An air slide on a welding jig pushes a clamp head down with up to 245 N, and this part joins the two; with one per jig, 200 are made a year. The slide's moving table is a vertical face 52 mm wide with four M6 threads, 15 mm to each side of its middle and 15 and 80 mm above its lower edge. The clamp head hangs from a level plate 20 mm thick, whose top lies 15 mm below that edge; two M6 screws come up through it, 34 mm apart and 6 mm in front of the table's face, and the work pushes back about 20 mm in front of that face.

The load turns a corner here, from a vertical face to a level plate, and both sets of screws are given. A piece of flat bar, 50 x 12 mm and 110 mm long, takes them all. At 12 mm thick, the two threads in its lower end sit exactly in the middle, 6 mm from the table, with 3 mm of metal on either side of M6.

The work pushes about 14 mm in front of the bar's middle. That bends it with 245 × 14 = 3.4 N m, or 3.4 × 6,000 / (50 × 12²) = 2.8 N/mm², and about 5 across the countersunk holes, so 6061 is plenty and keeps the moving mass low.

The end threads are 17 mm deep and stop short of the lower cross screws. Those four M6 are countersunk and lie flush. Two plain 4 mm holes lie on the centre line between them.

The bar is sawn, drilled and tapped, tumbled and anodised; no face needs milling.

The part in CadQuery (millimetres):

```python
"""Slide plate, in the jig's coordinates with Z up: the slide table's face is x = 45, its middle y = 212 and its lower edge z = 972.
The bar's lower end, on the level plate, is z = 957."""

import cadquery as cq

# M6 screws
M = 6
PITCH = 1.0
TAP_DRILL = 5.0
CLEARANCE = 6.6
SUNK_HEAD = 2.24
DRILL_POINT = 0.3

WORK_Y = 212
SLIDE_FACE = 45
HEAD_TOP = 957
HEAD_LOW = 937

SLIDE_PLATE_SCREWS = [(y, z) for z in (HEAD_TOP + 30, HEAD_TOP + 95) for y in (WORK_Y - 15, WORK_Y + 15)]
HEAD_PLATE_SCREWS = [(0, WORK_Y - 17, 0), (0, WORK_Y + 17, 0)]

# A length of flat bar, sawn across Z
plate = cq.Workplane("XY", origin=(SLIDE_FACE, WORK_Y - 25, HEAD_TOP)).box(12, 50, 110, centered=False)

# Countersunk clearance holes and the plain holes between them
front = cq.Workplane("YZ", origin=(SLIDE_FACE + 12, 0, 0))
plate = plate.copyWorkplane(front).pushPoints(SLIDE_PLATE_SCREWS).cskHole(CLEARANCE, SUNK_HEAD * M, 90)
plate = plate.copyWorkplane(front).pushPoints([(WORK_Y, HEAD_TOP + 30), (WORK_Y, HEAD_TOP + 95)]).hole(4)

# Tapped holes in the lower end
depth = 35 - (HEAD_TOP - HEAD_LOW) + 2 * PITCH
pilot_depth = depth + 3 * PITCH  # How deep the full diameter of the drill goes under a tap
tap = (
    cq.Workplane("XZ", origin=(SLIDE_FACE + 6, 0, HEAD_TOP))
    .polyline([
        (0, 0),
        (M / 2, 0),
        (M / 2, depth),
        (TAP_DRILL / 2, depth),
        (TAP_DRILL / 2, pilot_depth),
        (0, pilot_depth + DRILL_POINT * TAP_DRILL),
    ])
    .close()
    .revolve(360, (0, 0), (0, 1))
)
for spot in HEAD_PLATE_SCREWS:
    plate = plate.cut(tap.translate(spot))

result = plate
```
